A thin servo lies flat inside the left tail panel of a drone and must come out from below for service. This part holds it and its cover. Datum: on the axis of the servo's output shaft, in the middle of the arm's thickness; x forward, y outboard, z up.

- Servo body: x -8 to 22, y -40 to -5, 10 mm thick about z 0. Its two lugs, 2 mm thick, have screw holes at x -11 and 25, y -18.
- Peak torque 1 N m about y. The arm, 18 mm long to its pushrod, swings down through the cover at x 0, y 0.
- The servo's plug enters from the inboard end, 9 x 5 mm.
- Lower skin: 0.85 mm ABS with an opening of 56.8 x 58.8 mm centred at x 7, y -18. This part is bonded to it.
- Cover: 56 x 58 x 1 mm, flush with the skin at z -7.3, on four 2.2 mm screws at 48 x 50 mm.
- The panel is about 18 mm thick here, and its surfaces are supplied.
- 100 a year.

The frame has to fit a curved skin outside and a flat servo inside, so I sinter it from PA12.

A rim 3.1 mm wide runs round the opening and is trimmed to the skin's inner surface, which gives the bond its area. Inside it a ledge 2 mm thick, with its lower face at z -6.3, seats the 1 mm cover flush. Four bosses take the cover's screws.

The servo comes in from below through a clear space of 42.5 x 43 mm. Its lugs rest against two pads at z 1, held by screws from below, so that cover and servo come off from the same side. The pads stand on posts outside the clear space, which tie them to the ledge. At 1 N m the lugs, 36 mm apart, take 1 / 0.036 = 28 N each, one against its pad and the other on its screw. The pushrod also pulls fore or aft with 1 / 0.018 = 56 N, 18 mm outboard of the lugs. That adds 56 / 2 = 28 N along x and 56 x 18 / 36 = 28 N along y, together 39 N across each screw. Self-tapping screws in 1.8 mm holes hold that easily.

The arm swings in the same clear space and goes out through a slot of 20 x 4 mm in the cover. A notch at the inboard end lets the plug in.

The model, in build123d:

```python
"""Tail servo frame left."""

import math
from dataclasses import dataclass
from functools import cache
from build123d import *

PILOT = 1.8
LEAD_PLUG, LEAD_PLUG_DEPTH = (9, 5), 5  # a servo's plug, and how far it stands out


@dataclass(frozen=True)
class Panel:
    """A straight-tapered flying surface in its own frame: y from the root outward, the chord in z = 0."""
    root: tuple  # leading and trailing edge at y = 0
    outer: tuple  # the same at y = span
    span: float
    thick: float  # NACA four-digit section
    camber: float
    sheet: float  # the skins are formed from it
    wall: float  # as it comes out of the mould
    lining: float  # wall and bond line: ribs lie so far under the outer face
    edge: float  # half the thickness of the trailing edge, where the skins meet on their bond line
    flap: tuple  # from y, to y, chord
    travel: tuple  # degrees down, up
    servo_y: float
    spar: tuple  # x, z, outside, bore, from y, to y
    plug: tuple  # x, z, wide, high
    latch_x: float
    ribs: tuple  # y of the plywood ribs
    rib_nose: float  # the share of the chord at which they begin
    tip: tuple  # how far it reaches past the span, where the tangents of its round edge meet, how far it curls up and rakes aft


TAIL = Panel(root=(92, -107), outer=(-6, -123), span=282, thick=0.1, camber=0, sheet=1, wall=0.85, lining=1.08, edge=1.1, flap=(18, 268, 37), travel=(20, 28),
             servo_y=76, spar=(28, 0, 8, 6, -44, 136), plug=(-12, 0, 12, 6), latch_x=48, ribs=(130, 205), rib_nose=0.05, tip=(50, 43, 0, 0))
STRIP = (14, 0.3)  # the hinge: aramid tape under the upper skins
SERVO_X = (-8, 22)
SERVO_Y = (-40, -5)
SERVO_LUGS = (-11, 25)
SERVO_LUG_Y = -18
LINK = 55
COVER_DROP = 7.3
COVER, COVER_AT, COVER_SCREWS, COVER_RIM, ARM_SLOT = (56, 58, 1), (7, -18), (48, 50), 3.5, (20, 4)
UP, DOWN = (Align.CENTER, Align.CENTER, Align.MIN), (Align.CENTER, Align.CENTER, Align.MAX)
BOTH = (1, -1)


def steps(start, end, count):
    return [start + (end - start) * k / (count - 1) for k in range(count)]


def curve(points, ways=None):
    points = [Vector(p) for p in points]
    step = (points[1] - points[0]).length
    return Edge.make_spline(points, ways and [Vector(w) * step for w in ways], parameters=list(range(len(points))), scale=False)


def lines(*points):
    return list(Wire.make_polygon(points, close=False).edges())


def spot(place, *point):
    return (place * Pos(*point)).position


def edges_at(panel, y):
    return [a + (b - a) * y / panel.span for a, b in zip(panel.root, panel.outer)]


def naca(t):
    """Half thickness of the four-digit section of thickness 1, at the share t of its chord."""
    return 5 * (0.2969 * math.sqrt(t) - 0.126 * t - 0.3516 * t ** 2 + 0.2843 * t ** 3 - 0.1036 * t ** 4)


def shares(count, start=0.0, end=1.0):
    """Shares of the chord, close together at the leading edge."""
    return [root ** 2 for root in steps(math.sqrt(start), math.sqrt(end), count)]


def foil_z(panel, t, chord, side):
    return chord * (panel.camber * (1 - ((t - 0.4) / (0.4 if t < 0.4 else 0.6)) ** 2) + side * panel.thick * naca(t)) + side * panel.edge * t


def skin_z(panel, x, y, side=1):
    lead, trail = edges_at(panel, y)
    return foil_z(panel, (lead - x) / (lead - trail), lead - trail, side)


def skin_slope(panel, x, y, side=1):
    return math.degrees(math.atan((skin_z(panel, x - 1, y, side) - skin_z(panel, x + 1, y, side)) / 2))


def foil_points(panel, lead, trail, side, inset=0.0, start=0.0, end=None):
    """(x, z) along the upper (1) or lower (-1) face, so far under it, between two shares of the chord."""
    chord, points = lead - trail, []
    for share in shares(21, start, end or 1 - inset / chord):
        if share == 0:
            points.append((lead - inset, 0))
            continue
        z = foil_z(panel, share, chord, side)
        slope = math.atan((foil_z(panel, share + 1e-6, chord, side) - z) / (1e-6 * chord))
        points.append((lead - share * chord - side * inset * math.sin(slope), z - side * inset * math.cos(slope)))
    return points


def foil_wire(panel, place, lead, trail, inset=0.0, start=0.0, end=None):
    upper, lower = (curve([(x, 0, z) for x, z in foil_points(panel, lead, trail, side, inset, start, end)]) for side in BOTH)
    return place * Wire([upper, *lines(upper @ 1, lower @ 1), lower, *(lines(lower @ 0, upper @ 0) if start else [])])


def panel_body(panel, y0, y1, inset=0.0, start=0.0, end=None):
    return Solid.make_loft([foil_wire(panel, Pos(0, y, 0), *edges_at(panel, y), inset, start, end) for y in (y0, y1)], ruled=True)


def hinge_point(panel, y):
    """In the middle of the hinge tape."""
    x = edges_at(panel, y)[1] + panel.flap[2]
    return Vector(x, y, skin_z(panel, x, y) - panel.lining - STRIP[1] / 2)


@cache
def hinge(panel):
    """On the hinge line under the upper skin, abreast of the servo arm; y along the line."""
    inner, outer = (hinge_point(panel, y) for y in panel.flap[:2])
    along = (outer - inner).normalized()
    forward = along.cross(Vector(0, 0, 1))
    return Plane(inner + along * (panel.servo_y - panel.flap[0]), x_dir=forward, z_dir=forward.cross(along)).location


@cache
def shaft_offset(panel):
    """The servo's shaft from the hinge line: one link away, and so high that the cover lies flush in the lower skin."""
    under = spot(hinge(panel), LINK, 0, 0)
    drop = skin_z(panel, under.X, under.Y, -1) + COVER_DROP - under.Z
    return Vector(math.sqrt(LINK ** 2 - drop ** 2), 0, drop)


@cache
def servo_place(panel):
    middle = spot(hinge(panel), LINK + COVER_AT[0], 0, 0)
    return hinge(panel) * Pos(shaft_offset(panel)) * Rot(0, skin_slope(panel, middle.X, middle.Y, -1), 0)


def cover_screws():
    return [Pos(COVER_AT[0] + a * COVER_SCREWS[0] / 2, COVER_AT[1] + b * COVER_SCREWS[1] / 2, 0) for a in BOTH for b in BOTH]


@cache
def servo_frame(panel):
    """Bonded round the opening in the lower skin; the servo and its cover are screwed to it."""
    face = COVER[2] - COVER_DROP
    with BuildPart() as frame:
        with Locations((*COVER_AT, face + 2)):
            Box(COVER[0] + 2 * COVER_RIM, COVER[1] + 2 * COVER_RIM, 6, align=DOWN)
        with Locations(*cover_screws()):
            Cylinder(3, 6, align=DOWN)
        with Locations(*[(x + math.copysign(3.2, x), SERVO_LUG_Y, face) for x in SERVO_LUGS]):
            Box(11.6, 10, 6.2 - face, align=UP)
        add(servo_place(panel).inverse() * panel_body(panel, panel.servo_y - 70, panel.servo_y + 30, panel.lining), mode=Mode.INTERSECT)
        with Locations((*COVER_AT, face)):
            Box(COVER[0] - 2.5, COVER[1] - 2.5, 1.8, align=UP)
            Box(COVER[0] + 0.8, COVER[1] + 0.8, 5, align=DOWN, mode=Mode.SUBTRACT)
        with Locations((COVER_AT[0], COVER_AT[1] - 1, 1)):
            Box(SERVO_LUGS[1] - SERVO_LUGS[0] + 6.5, 43, 12, align=DOWN, mode=Mode.SUBTRACT)
        Box(*ARM_SLOT, 20, mode=Mode.SUBTRACT)
        with Locations((sum(SERVO_X) / 2, SERVO_Y[0])):  # the way in of the servo's plug
            Box(LEAD_PLUG[0] + 2, 2 * LEAD_PLUG_DEPTH + 1, 20, mode=Mode.SUBTRACT)
        with Locations(*cover_screws(), *[(x, SERVO_LUG_Y, 0) for x in SERVO_LUGS]):
            Cylinder(PILOT / 2, 20, mode=Mode.SUBTRACT)
    return frame.part


result = servo_frame(TAIL)
```
